Four of these hold a robot's deck 156 mm above its base plate. Both plates have 6.6 mm holes on the pillar's axis; M6 screws reach 12 mm past the base plate and 11 mm past the deck. A battery 176 mm wide lies between the plates. Its front face rests against the front two pillars, 8 mm behind their axes, and its sides pass 12 mm inboard of the axes of the rear two. With the push that would tip the robot, one pillar sees up to 350 N in compression or 150 N in tension. The yearly need is 2,400.

Bar turned in 6061 aluminium suits a plain spacer whose length matters: both ends are faced on the lathe, so the deck sits level.

The diameter follows from the battery. Its face lies 8 mm from the front axes, so a 16 mm pillar is also the battery's front stop. At the rear pair the same pillar leaves 4 mm beside the pack, so one part serves all four places.

Each end is tapped M6 with 15 mm of thread in a 19 mm hole, which takes the 12 mm and 11 mm of screw without bottoming. At the threads about 173 mm² remains, and 350 N makes 2 MPa there, so strength is no concern. Edges have 0.5 mm chamfers. The ends are identical, so the pillar goes in either way up.

The model, in CadQuery:

```python
"""Deck pillar."""

import math
import cadquery as cq

BASE_Z = 62
BASE_T = 8
BASE_TOP_Z = BASE_Z + BASE_T
DECK_Z = 226
PILLAR_D = 16
TAP_DRILL = {3: 2.5, 4: 3.3, 5: 4.2, 6: 5, 8: 6.8}
TAP_LENGTH = {3: 7.5, 4: 11, 5: 12.5, 6: 15, 8: 20}


def tan(degrees):
    return math.tan(math.radians(degrees))


def turned(profile):
    """A solid of revolution about z from (radius, z) corners."""
    return cq.Workplane("XZ").polyline(profile).close().revolve(360, (0, 0, 0), (0, 1, 0))


def tap_depths(thread):
    """Thread length and drilled depth of a blind tapped hole."""
    return TAP_LENGTH[thread], TAP_LENGTH[thread] + 4


def tapped_hole(thread):
    """The room of a blind tapped hole, from z = 0 downward."""
    length, depth = tap_depths(thread)
    core = TAP_DRILL[thread] / 2
    return turned([(0, 1), (thread / 2, 1), (thread / 2, -length), (core, -length), (core, -depth), (0, -depth - core * tan(31))])


def pillar(d, length, thread):
    hole = tapped_hole(thread)
    return (
        cq.Workplane("XY")
        .circle(d / 2)
        .extrude(length)
        .edges("%CIRCLE")
        .chamfer(0.5)
        .cut(hole.rotate((0, 0, 0), (0, 1, 0), 180))
        .cut(hole.translate((0, 0, length)))
    )


DECK_PILLAR = (PILLAR_D, DECK_Z - BASE_TOP_Z, 6)

result = pillar(*DECK_PILLAR)
```
